A disinfection robot carries 41 l of watery disinfectant in this tank, 100 a year. From the centre line, the mid-axle line and the floor: it stands on foam at 573 mm, over a plate with two 66 mm keying holes, 65 mm to each side and 400 mm ahead, and an opening for the fittings in the tank's floor, 124 to 196 mm to the right and 172 to 268 mm ahead; a cabinet stands 490 mm ahead, a housing backs it at 142 mm ahead, a mist tower starts 255 mm to the right, and a hood, 180 mm to each side, hangs at 883 mm as far back as 248 mm ahead. Fittings need these holes (side, ahead): filler, 50 mm, in the left flank, 290 mm ahead at 800 mm, for an elbow neck whose mouth stands at 940 mm; in the floor, outlet, 12 mm (right 142, 230), and level switch, 18 mm (right 178, 250); on top, breather, 22 mm (left 120, 180), and upper switch, 18 mm (right 188, 215), which trips 14 mm below the top.

A closed vessel of this size at 100 a year suits rotational moulding: the mould is cheap, there are no seams, and HDPE stands up to disinfectant. The wall is 4 mm.

The body is 450 mm wide, 336 mm long and 307 mm high. It stays 12 mm behind the cabinet and 3 mm under the hood, and lies against the housing. Inside, the plan area is about 142,200 mm²; with the liquid 289 mm deep, where the upper switch trips, it holds 41.1 l. There is little to spare, so the wall must not come out thicker.

Two hollow feet, 60 mm across and 10 mm high, drop into the plate's holes with 3 mm of room all round and keep the tank from sliding. The upright corners have radii of 80 mm in front and 30 mm behind, the edges 14 mm. The five holes are cut after moulding, as their places must be truer than a moulded wall gives.

The model, in CadQuery:

```python
"""Tank, from the brief's datum: x runs to the robot's left, y to its rear, z up from the floor."""

import cadquery as cq

X = cq.Vector(1, 0, 0)
Z = cq.Vector(0, 0, 1)
SIDES = (-1, 1)
PORT_D = 16
SKIRT_TOP = 570
BODY_X = 225
TANK_Y, TANK_TOP, TANK_R, TANK_EDGE, TANK_WALL = (-478, -142), 880, (80, 30), 14, 4
PAD_T = 3
TANK_FLOOR = SKIRT_TOP + PAD_T
FILLER_AT = (-290, 800)
FILLER_HOLE = 50
BREATHER_AT = (120, -180)  # a hose leads the air from here back to the filler's mouth
TANK_PORT, TANK_PORT_D = (-142, -230), 12  # the liquid leaves here
TANK_FEET, TANK_FOOT_D, TANK_FOOT_H = [(s * 65, -400) for s in SIDES], 60, 10  # they key it to the top plate
LEVEL_AT, LEVEL_D = (-178, -250), 12  # beside the outlet
BOSS_WALL = 3
FULL_AT = (-188, -215)


def tank_foot(inset):
    r = TANK_FOOT_D / 2 - inset
    return (
        cq.Workplane("XZ")
        .polyline([(0, -TANK_FOOT_H), (r - 1, -TANK_FOOT_H), (r, 0), (r + 12, 0), (r + 12, 1), (0, 1)])
        .close()
        .revolve(360, (0, 0, 0), (0, 1, 0))
        .edges(cq.selectors.RadiusNthSelector(1))
        .fillet(3 + inset)
        .faces("<Z")
        .edges()
        .fillet(5 - inset)
    )


def tank_body(inset):
    """The tank's skin, or with inset the room inside it."""
    floor = TANK_FLOOR + inset
    body = (
        cq.Workplane("XY", origin=(0, TANK_Y[0] + inset, floor))
        .box(
            2 * (BODY_X - inset),
            TANK_Y[1] - TANK_Y[0] - 2 * inset,
            TANK_TOP - TANK_FLOOR - 2 * inset,
            centered=(True, False, False),
        )
        .edges("|Z and <Y")
        .fillet(TANK_R[0] - inset)
        .edges("|Z and >Y")
        .fillet(TANK_R[1] - inset)
        .faces("<Z or >Z")
        .edges()
        .fillet(TANK_EDGE - inset)
    )
    foot = tank_foot(inset)
    for x, y in TANK_FEET:
        body = body.union(foot.translate((x, y, floor)))
    return body


def tank_holes():
    """Diameter, mouth and way in."""
    return [
        (FILLER_HOLE, (BODY_X, *FILLER_AT), -X),
        (TANK_PORT_D, (*TANK_PORT, TANK_FLOOR), Z),
        (PORT_D + 2 * BOSS_WALL, (*BREATHER_AT, TANK_TOP), -Z),
        (LEVEL_D + 2 * BOSS_WALL, (*LEVEL_AT, TANK_FLOOR), Z),
        (LEVEL_D + 2 * BOSS_WALL, (*FULL_AT, TANK_TOP), -Z),
    ]


tank = tank_body(0).cut(tank_body(TANK_WALL))
for d, mouth, way in tank_holes():
    tank = tank.cut(cq.Workplane(cq.Plane(origin=mouth, normal=way)).circle(d / 2).extrude(TANK_WALL))

result = tank
```
